When an operator pulls a truck's tiller right down, something must stop it at 85° from upright. The same part carries two sensors.

Datum: hinge axis, x toward the operator, z up.

- The arm has two lugs, 10 mm wide, centred at y = ±35. Their undersides lie 19 mm from the axis.
- Someone leaning on the grips with 300 N, 760 mm out, presses the lugs down with 8 kN in all, near x = 30.
- The hinge's steel cheeks end at x = 30 and are at y = ±40.5 to ±46.5. Its base plate's top is at z = -47.
- Two sensors, 8 mm wide, stand against your front face at y = ±24.5. Each has M3 threads at z = -22 and -2.
- With the arm down, a gas spring's 8 mm rod crosses at y = 12, about 10 mm below the axis.
- A cover begins at about x = 47.

Indoor use, 200 trucks a year.

Stop and sensor carrier can be one flat profile, so I cut it by laser from 6 mm S355 and drill the small holes. It is welded to the base plate and to the cheeks' rear edges. It covers only half of each cheek's 6 mm edge, and the other 3 mm stay open for the weld.

The lugs land on two horns at the outer ends. At 85° a lug's underside passes x = 30 at z = (30 cos 85° - 19) / sin 85° = -16.4, so the horns end there. Each takes 4 kN. The lug lies 5° off the horn's flat top and meets the front edge first. That edge yields until a strip 4000 / (10 x 355) = 1.1 mm deep bears the load at about 355 MPa. By then it has sunk 0.1 mm, which lets the arm down by a further 0.2°, and it holds.

Inside the horns two tongues, 10 mm wide, rise to z = 4 behind the sensors. They stay 1.5 mm clear of the lugs. Holes of 3.4 mm take the M3 screws from behind.

Between the tongues a notch 37 mm wide goes down to z = -26.4, so the gas spring's rod passes with about 12 mm below it. Under the notch 20.6 mm of plate still joins the two halves.

The part in CadQuery (millimetres):

```python
"""Lower stop. The arm's lugs come down on its two horns; its tongues carry the drive zone sensors.

x = 0 is the front face, 30 from the hinge axis toward the operator; y and z are measured from the hinge.
"""

import cadquery as cq
from math import cos, radians, sin

HINGE_Z = 365
TILT = 85
CLEVIS_Z = 318
LOWER_STOP_X = 30
STOP_T = 6
ZONE_SENSOR_Y, ZONE_SCREWS_Z = 24.5, (-22, -2)  # from the hinge
ARM_LUG_R = 19
CLEVIS_Y = 40.5
CLEVIS_T = 6

CLEVIS_DROP = CLEVIS_Z - HINGE_Z

top = (LOWER_STOP_X * cos(radians(TILT)) - ARM_LUG_R) / sin(radians(TILT))

stop = cq.Workplane("XY", origin=(0, 0, CLEVIS_DROP)).box(
    STOP_T, 2 * CLEVIS_Y + CLEVIS_T, top - CLEVIS_DROP, centered=(False, True, False)
)
tongues = cq.Workplane("XY", origin=(0, 0, top)).box(
    STOP_T, 2 * (ZONE_SENSOR_Y + 4), ZONE_SCREWS_Z[1] + 6 - top, centered=(False, True, False)
)
gap = (
    cq.Workplane("XY", origin=(0, 0, top - 10))
    .box(STOP_T, 2 * (ZONE_SENSOR_Y - 6), 20 - (top - 10), centered=(False, True, False))
    .edges("|X")
    .fillet(2)
)
screws = (
    cq.Workplane("YZ")
    .pushPoints([(y, z) for y in (-ZONE_SENSOR_Y, ZONE_SENSOR_Y) for z in ZONE_SCREWS_Z])
    .circle(3.4 / 2)
    .extrude(STOP_T)
)

result = stop.union(tongues).cut(gap).cut(screws)
```
